The upper balancing cylinder of a manipulator pulls on a cross shaft in the fork, and this part is its rear mounting.

Datum is the shaft's axis. The shaft is 40 mm across and fixed between two side plates whose inner faces are 356 mm apart. The part swings on it from 34° up to 30° down, with every lift, in dust and without regular greasing. Spacers will fill the rest of the gap.

The cylinder's rear head begins 34 mm in front of the axis. It has a centring nose of 90 mm, 5 mm long. Four M16 tie rods on a 270 mm square hold the cylinder together and are to end behind this part. At 0.8 MPa they pull it forward with 55 kN in all.

A hose clip needs an M6 thread on the upper side, 58 mm from the middle. Yearly need: 40.

Four tie rods pull at the corners and a shaft resists in the middle, so the block works as a short beam. I mill it from 6061-T6 plate, 320 x 320 x 74 mm.

Half the pull, 27.5 kN, acts 135 mm from the shaft. That is 3.7 kN m, and across the section weakened by the shaft's hole it gives about 20 MPa. Aluminium is ample and keeps the swinging cylinder light.

The shaft runs in two lined bushes, 40 mm long, pressed into 44 mm seats at the ends. Each carries 27.5 kN at 17 MPa and needs no grease. Between them the hole is 42 mm, clear of the shaft.

The front face has a recess of 90.5 mm, 6 mm deep, for the cylinder's nose. The tie rods pass through 17.5 mm holes. At 320 mm wide, the block leaves 18 mm at each side for the spacers.

The model, in CadQuery:

```python
"""Trunnion block. The upper cylinder's back, about its shaft: z points forward to the cylinder, y lies along the shaft, and -x is the upper side."""

import cadquery as cq

CLEAR = {5: 5.5, 6: 6.6, 8: 9, 10: 11, 12: 13.5, 14: 15.5, 16: 17.5, 20: 22, 24: 26}  # ISO 273, medium
SHAFT_D = 40
UPPER_CYLINDER = (300, 320, 270, 34, 1035)
NOSE_D = 90
TIE_ROD = 16
PILOT = 5
SHAFT_BUSH = (40, 44, 40)
BLOCK_BACK, HOSE_CLIP_Y = 40, 58  # the upper cylinder's trunnion block, and the clip that leads the hose over it

_, side, pitch, face, _ = UPPER_CYLINDER
result = (
    cq.Workplane("XY", origin=(0, 0, -BLOCK_BACK))
    .box(side, side, BLOCK_BACK + face, centered=(True, True, False))
    .faces(">Z").workplane(origin=(0, 0, 0))
    .rect(pitch, pitch, forConstruction=True).vertices()
    .hole(CLEAR[TIE_ROD])
    .faces("<X").workplane(origin=(0, HOSE_CLIP_Y, 0))
    .hole(6, 13)
    .faces(">Z").workplane(origin=(0, 0, 0))
    .hole(NOSE_D + 0.5, PILOT + 1)
    .faces(">Y").workplane(origin=(0, 0, 0))
    .cboreHole(SHAFT_D + 2, SHAFT_BUSH[1], SHAFT_BUSH[2])
    .faces("<Y").workplane(origin=(0, 0, 0))
    .hole(SHAFT_BUSH[1], SHAFT_BUSH[2])
)
```
